Each leg of a toy robot is built as a closed unit and must then be fixed to a pelvis that is split into a front and a rear half. This piece makes the connection.

From the hip's centre, x forward and y up:

- Pelvis: a side wall 2.5 mm thick with an opening 19.2 mm long and about 15.6 mm high, with 3.5 mm corners, split at x = 0.
- Leg: a flat pad against the wall's outer face, reaching 10.5 mm forward and rearward. Behind it are bosses for 2 mm tapping screws at x/y ±6/4.2 and 0/-4.2. The screw heads are 3.8 mm wide and 1.7 mm high.
- A motor plug of 5.8 by 4.3 mm passes through during assembly of the leg; the pad's window is 5.3 by 6.5 mm, centred 2.4 mm up.
- Inside the pelvis, a speaker and leads need the middle: keep within 6 mm of the wall's outer face.
- Load: 67 N sideways at the foot, 37 mm forward and 18 mm down.
- One piece for both legs, 400,000 a year.

I let the pelvis do the clamping: a neck fills the opening, and a flange behind it catches when the halves close. No screw is then needed between leg and pelvis.

The neck is 19 by 15.4 mm. The flange stands out from it by 2 mm all round and is 2.2 mm thick. A sideways pull at the foot levers it about the pad's rear edge, so its front edge carries about 67 × 47.5 / 21 = 150 N. The foot lies low, so this falls on the lower front corner. Over 15 mm of edge a full 2.2 mm root bends with roughly 12 MPa, but a rectangular recess for the screws' heads would leave only 1.4 mm between its corner and the neck's. There 150 × 1.65 / (15 × 1.4² / 6) makes 51 MPa of bending, and the direct pull adds 7. ABS yields at about 40 MPa, so that root would be too weak.

The recess is therefore a triangle round the three heads, its corners rounded to 2.2 mm about the screws. The lower corners are solid, and the 12 MPa holds. They are 5 mm thick, so they cool slowly and may sink a little, where it doesn't show. An inward push at the foot loads the upper rear corner, where the root is still only 1.4 mm, with 67 × 26.5 / 21 = 85 N, which makes about 33 MPa.

The three screws stand in a triangle, so they resist twist in both directions. A shared recess 1.7 mm deep hides their heads and leaves 3.3 mm of solid floor beneath them. The window matches the pad's. Everything opens along one axis, so a plain two-part injection mould makes it, and its front-to-back symmetry lets it serve both legs.

CAD program (CadQuery, mm):

```python
"""Hip bracket. Screwed to the leg; the pelvis closes round its neck, behind which its flange catches.
From the hip's centre X runs fore and aft, and Y up. Z points outward, from the middle of the leg: the outer face of the pelvis's wall lies at z = -13.5"""

import math
import cadquery as cq

DRAFT = 1.0
CORE_DRAFT = 0.7  # neck, flange, screw holes and window
CLEAR_D = 2.3
HEAD_BORE_D = 4.4
POD_X = 29.5
HIP_NECK = (19, 15.4)
HIP_CORNER = 3.5
HIP_FLANGE = 2
HIP_HOLES = [(s * (HIP_NECK[0] / 2 - HIP_CORNER), HIP_NECK[1] / 2 - HIP_CORNER) for s in (-1, 1)] + [(0, HIP_CORNER - HIP_NECK[1] / 2)]
HIP_WINDOW, HIP_WINDOW_UP = (5.3, 6.5), 2.4  # the plug of the ready-wired motor passes through
HIP_X = 16
HIP_WALL, HIP_FLANGE_T, HIP_SINK = 2.5, 2.2, 1.7  # thickness of the pelvis's side wall and of the bracket's flange; depth of the recess for its screws' heads


def rectangle(x, y, radius):
    return cq.Sketch().rect(x, y).vertices().fillet(radius)


def hip_neck(grow):
    x, y = (size + 2 * grow for size in HIP_NECK)
    return rectangle(x, y, HIP_CORNER + grow)


def head_recess():
    """A triangle whose corners are round about the three screws, so that the neck's lower corners stay solid."""
    (x, y), r = HIP_HOLES[1], HEAD_BORE_D / 2
    top, tip = y + r, -y - r * math.hypot(x, 2 * y) / x
    wide = (top - tip) * x / (2 * y)
    return cq.Sketch().polygon([(-wide, top), (0, tip), (wide, top), (-wide, top)]).vertices().fillet(r)


HIP_FLANGE_Z = HIP_X - HIP_WALL - 0.25 - POD_X
HIP_BACK = HIP_FLANGE_Z - HIP_FLANGE_T

neck = (
    cq.Workplane("XY", origin=(0, 0, HIP_FLANGE_Z))
    .placeSketch(hip_neck(0))
    .extrude(HIP_X + 0.05 - POD_X - HIP_FLANGE_Z, taper=CORE_DRAFT)
)
flange = (
    cq.Workplane("XY", origin=(0, 0, HIP_BACK))
    .placeSketch(hip_neck(HIP_FLANGE))
    .extrude(HIP_FLANGE_T, taper=CORE_DRAFT)
    .faces(">Z")
    .chamfer(0.4)
)
recess = (
    cq.Workplane("XY", origin=(0, 0, HIP_BACK))
    .placeSketch(head_recess())
    .extrude(HIP_SINK, taper=DRAFT)
)

# For the three screws and the motor's plug, about the middle of the hip.
holes = (
    cq.Workplane("XY", origin=(0, 0, -17))
    .pushPoints(HIP_HOLES)
    .circle(CLEAR_D / 2)
    .extrude(6, taper=-CORE_DRAFT)
)
window = (
    cq.Workplane(cq.Plane(origin=(0, HIP_WINDOW_UP, -11), xDir=(1, 0, 0), normal=(0, 0, -1)))
    .placeSketch(rectangle(*HIP_WINDOW, 0.5))
    .extrude(6, taper=CORE_DRAFT)
)

result = flange.union(neck).cut(recess).cut(holes).cut(window)
```
